This piece stands on the rear of a chipboard desk and holds the post of a monitor arm. Measured from the post's axis, the desk's edge is 40 mm behind, and the piece may stand out another 40 mm beyond it. The post is a 32 mm tube with three M6 threads in its foot, on a 10.5 mm radius at 120°, one of them straight ahead. A steel jaw grips the desk from below. Its web stands 42 to 47 mm behind the axis. From there its 5 mm upper flange, 150 mm wide, reaches forward to 8 mm behind the axis, travels 22 mm vertically and must not twist. From 34 mm behind the axis the flange narrows to 116 mm at its front, where a notch, 70 mm wide and tapering to 47 mm at 25 mm behind the axis, leaves room for the socket. Two M8 screws with 17.8 mm flanged heads, 47 mm to each side and 20 mm behind, pull it up with about 3.7 kN each, and its 11.5 mm nuts rise round them. A 2.5 mm steel sole is let into the underside, and a cover with four 2.6 mm pegs sits on top, at 60 mm to each side and 10 and 26 mm ahead. The arm puts 88 N at 732 mm from the axis. We need 50,000 a year.

The load is 64 N m at the post, so this is a wide ribbed box with a deep socket. I die-cast it in aluminium A380 with 3.5 mm walls, then bore the socket and drill the holes.

It is 190 mm wide and reaches 58 mm ahead of the post. Tipping forward, 88 N × 674 mm over the 78 mm from front edge to screws asks 760 N of the two screws, well inside their preload.

The socket is bored 32.2 mm and is 40 mm deep, so its ends carry about 64 N m / 40 mm = 1.6 kN. Its rim is 5.5 mm thick, and ribs underneath lead the load to the front and sides. The post lands on a 5 mm floor and is screwed from below.

A rib follows the jaw's flange, about 1 mm away when the jaw is up and 1.5 mm when it is down. It keeps the jaw from turning and supports the screw seats, which have stiffening rings round them. Ribs and walls have draft so that the core draws downward.

The model, in CadQuery:

```python
"""Base."""

from math import cos, radians, sin, tan
import cadquery as cq

DRAFT = 1
LEAN = tan(radians(DRAFT))
WALL = 3.5
RIB = 3
ROOT_R = 0.7
PEG_D = 3
FAR = 400
BASE_W, BASE_REAR, BASE_FRONT, BASE_H, BASE_CORNER = 190, -64, 58, 30, 13
BASE_SLOPE = 17
SOCKET_R, SOCKET_TOP_R, SOCKET_TOP, SOCKET_RIB = 23.3, 21.6, 75, 5
SOCKET_BORE, SOCKET_FLOOR, FLOOR_T = 32.2, 35, 5
CROSS_RIB_Y, LONG_RIB_X, SOLE_T = -5.5, (10, 45), 2.5
STEP_PEGS = [(x, y) for x in (-60, 60) for y in (10, 26)]
JAW_W = 150
JAW_Y = -47
JAW_PLAY = 0.8
CLAMP_X, CLAMP_Y = 47, -20  # the screws, which are tightened to 6 N m
CLAMP_SCREWS = [(-CLAMP_X, CLAMP_Y), (CLAMP_X, CLAMP_Y)]
NUT_HOLE = 12.5
CUP_BORE, CUP_WALL, CUP_H, CUP_SEAT = 18.6, 3, 5, 0.8  # stiffening rings and raised seats for the screw heads
POLE_D = 32
PORT_R = 10.5
PORTS = [(PORT_R * cos(radians(a)), PORT_R * sin(radians(a))) for a in (90, 210, 330)]


def symmetric(half):
    """An outline from its half at +x."""
    return half + [(-x, y) for x, y in half[::-1]]


def turned(points):
    """An outline (r, z), revolved about z."""
    return cq.Workplane("XZ").polyline(points).close().revolve(360, (0, 0, 0), (0, 1, 0))


def holes(points, z, d, depth):
    """Pins that cut holes downward from height z."""
    return cq.Workplane("XY", origin=(0, 0, z)).pushPoints(points).circle(d / 2).extrude(-depth)


def plinth(width, rear, front, corner, height, slope, edge, wall=0, blend=7):
    """A low block with cut corners and sloping sides; with wall, the room inside it."""
    x, rear, front, corner = width / 2 - wall, rear + wall, front - wall, corner - 0.6 * wall
    block = (
        cq.Workplane("XY")
        .polyline(symmetric([(x - corner, rear), (x, rear + corner), (x, front - corner), (x - corner, front)]))
        .close()
        .extrude(height - wall, taper=slope)
        .edges("not #Z")
        .fillet(blend - wall)
    )
    return block.faces(">Z").edges().fillet(edge) if edge else block


def rib(plane, origin, length, both=False):
    """A drafted rib that hangs from the top of the base, drawn in section."""
    foot = RIB / 2 - BASE_H * LEAN
    return (
        cq.Workplane(plane, origin=origin)
        .polyline([(-foot, 0), (foot, 0), (RIB / 2, BASE_H), (-RIB / 2, BASE_H)])
        .close()
        .extrude(length, both=both)
    )


def filleted(room):
    """The pockets of a core that draws downward, with their inside corners rounded."""
    pockets = []
    for pocket in room.solids().vals():
        walls = [(face, face.Edges()) for face in pocket.Faces() if face.normalAt().z > -0.5]
        sharp = []
        for e in pocket.Edges():
            middle = e.positionAt(0.5)
            normals = [face.normalAt(middle) for face, edges in walls if any(e.isSame(other) for other in edges)]
            if len(normals) == 2 and normals[0].dot(normals[1]) < 0.9:
                sharp.append(e)
        pockets.append(pocket.fillet(ROOT_R, sharp))
    return pockets


shape = BASE_W, BASE_REAR, BASE_FRONT, BASE_CORNER, BASE_H, BASE_SLOPE
ceiling = BASE_H - WALL

# a wall close round the jaw's tongue, which carries the screws' seats
gap = JAW_PLAY + RIB / 2
side = (JAW_W / 2 + gap, JAW_Y + 13 + 0.55 * gap)
tip = CLAMP_X + 11 + 0.55 * gap
path = symmetric([(side[0], 2 * BASE_REAR), side, (tip, CROSS_RIB_Y)])
guide = (
    cq.Workplane("XY", origin=(0, 0, BASE_H))
    .polyline(path)
    .close()
    .offset2D(RIB / 2, "intersection")
    .extrude(-BASE_H, taper=DRAFT)
)
guide = guide.cut(
    cq.Workplane("XY")
    .polyline(path)
    .close()
    .offset2D(BASE_H * LEAN - RIB / 2, "intersection")
    .extrude(BASE_H, taper=DRAFT)
)

# ribs that carry the socket
ribs = guide.union(rib("YZ", (0, CROSS_RIB_Y, 0), BASE_W, both=True))
for x in LONG_RIB_X:
    for way in (-1, 1):
        ribs = ribs.union(rib("XZ", (way * x, CROSS_RIB_Y, 0), CROSS_RIB_Y - BASE_FRONT))
room = (
    plinth(*shape, 0, WALL)
    .cut(ribs)
    .cut(cq.Workplane(obj=cq.Solid.makeCone(SOCKET_R - 1.5, SOCKET_R - 1, ceiling)))
)

base = plinth(*shape, 2.5)
for pocket in filleted(room):
    base = base.cut(pocket)

# the sole's recess
base = base.cut(
    plinth(*shape, 0, WALL).intersect(cq.Workplane("XY").box(FAR, FAR, SOLE_T, centered=(True, True, False)))
)

socket = (
    turned([(0, BASE_H), (SOCKET_R, BASE_H), (SOCKET_TOP_R, SOCKET_TOP), (0, SOCKET_TOP)])
    .faces(">Z")
    .edges()
    .fillet(1.2)
)
socket_rib = (
    cq.Workplane("YZ")
    .polyline([(-SOCKET_R - 0.5, BASE_H), (-SOCKET_TOP_R - 0.5, SOCKET_TOP - 1),
               (-POLE_D / 2 - 2, SOCKET_TOP - 1), (-POLE_D / 2 - 2, BASE_H)])
    .close()
    .extrude(SOCKET_RIB, both=True)
    .intersect(
        cq.Workplane("XZ")
        .polyline(symmetric([(SOCKET_RIB / 2 + SOCKET_TOP * LEAN, 0), (SOCKET_RIB / 2, SOCKET_TOP)]))
        .close()
        .extrude(FAR)
    )
)
base = base.union(socket).union(socket_rib)

r = CUP_BORE / 2
cup = turned([(0, 0), (r + CUP_WALL, 0), (r + CUP_WALL - 0.2, CUP_H), (r + 0.2, CUP_H), (r, CUP_SEAT), (0, CUP_SEAT)])
for x, y in CLAMP_SCREWS:
    base = base.union(cup.translate((x, y, BASE_H)))

under_floor = SOCKET_FLOOR - FLOOR_T
base = base.cut(
    turned([(0, 0), (SOCKET_R - 4.3, 0), (SOCKET_R - 5, under_floor - 1), (SOCKET_R - 6, under_floor), (0, under_floor)])
)

base = (
    base.cut(cq.Workplane("XY", origin=(0, 0, SOCKET_FLOOR)).circle(SOCKET_BORE / 2).extrude(SOCKET_TOP))
    .cut(holes(CLAMP_SCREWS, BASE_H + CUP_SEAT, NUT_HOLE, WALL + 2))
    .cut(holes(STEP_PEGS, BASE_H, PEG_D, WALL + 1))
    .cut(holes(PORTS, SOCKET_FLOOR, 6.6, FLOOR_T + 1))
)

result = base
```
